The driven wheels of a toy are balls 46 mm across. This part closes the outer side of one. It is put on last and hides the axle's end. Positions are along the axle from the wheel's middle, outward positive.

- The hub's drum ends at 9.1 mm. Its bore there is 35.46 mm across and about 0.08 mm narrower 3 mm further in. Ribs in the bore reach out to 4.6 mm.
- A soft tread lies on the drum, which is 38.3 mm across at its end. The tread must not creep off outward.
- A clutch part on the axle has a round end, 8.5 mm across, from 2.2 to 5.2 mm. Its body, 13 mm across, ends at 2.2 mm. It turns against the wheel when it slips, and should keep the wheel centred.
- A clip 7 mm across and the axle's end lie beyond it, to 7.3 mm.
- No opening or edge for small fingers; 90 N pulled outward.
- 200,000 a year.

Nothing may show or be reached from outside, so the dome is closed and cemented into the drum. Its spigot is 3.6 mm deep and fits the bore with about 0.05 mm all round for the cement. That gives roughly 350 mm² of joint, and 90 N loads it with only 0.26 MPa. The spigot's tip stays 0.9 mm clear of the hub's ribs.

The outside is a sphere of 22.4 mm radius. At the drum its edge stands about 1 mm above the drum's surface and keeps the tread on.

A tube inside reaches in to 2.3 mm, 0.1 mm short of the clutch's body. Its bore is about 8.8 mm where it runs over the clutch's end, so it centres the wheel and still lets the clutch turn. It also clears the clip.

ABS moulds this in one piece and cements well to an ABS hub. The ball's wall is 1.7 mm thick. At the rim, where the spigot joins it, the section grows to about 3.2 mm, and the tube's root is 1.5 mm thick, so faint sink marks can show outside at both. A fine spark finish on the mould hides them.

The model, in OpenSCAD:

```openscad
// Front dome.

$fn = 180;

BALL_R = 22.4;
TREAD_W = 18.2;
RIB_DRAFT = 0.7;
DRUM_R = 19.3;
WHEEL_WALL = 1.7;
DOME_LAND = 0.7;
DOME_SPIGOT = 3.6;
CLUTCH_Z = [-3.8, 2.2];
CLUTCH_END = [8.5, 5.2];

edge = TREAD_W / 2;
inside = DRUM_R - WHEEL_WALL + 0.02;
top = BALL_R - WHEEL_WALL;
foot = sqrt(pow(top, 2) - pow(inside - 1.4, 2));

ARC_STEPS = 48;

// A round boss or core pin along z that is d across at its tip and grows toward its root.
module peg(d, tip, root, draft = RIB_DRAFT) {
    high = abs(root - tip);
    translate([0, 0, tip])
        rotate([root < tip ? 180 : 0, 0, 0])
            cylinder(h = high, r1 = d / 2, r2 = d / 2 + high * tan(draft));
}

function on_ball(z, radius = BALL_R) = [sqrt(pow(radius, 2) - pow(z, 2)), z];

// Points on a ball's outline, from a0 to a1 degrees off the z axis.
function arc(radius, a0, a1) = [
    for (i = [0:ARC_STEPS])
        let (a = a0 + (a1 - a0) * i / ARC_STEPS)
            [radius * sin(a), radius * cos(a)]
];

module cap() {
    rotate_extrude()
        polygon(concat(
            arc(BALL_R, 0, acos((edge + DOME_LAND) / BALL_R)),
            [
                [on_ball(edge + DOME_LAND)[0] + 0.02, edge],
                [inside + 0.06, edge],
                [inside, edge - DOME_SPIGOT + 0.4],
                [inside - 0.4, edge - DOME_SPIGOT],
                [inside - 1.3, edge - DOME_SPIGOT]
            ],
            arc(top, acos(foot / top), 0)
        ));
}

// a tube that centres the wheel on the clutch's short end
module tube() {
    difference() {
        peg(CLUTCH_END[0] + 2.5, CLUTCH_Z[1] + 0.1, top + 0.3);
        peg(CLUTCH_END[0] - 0.1, top + 1, CLUTCH_Z[1]);
    }
}

union() {
    cap();
    tube();
}
```
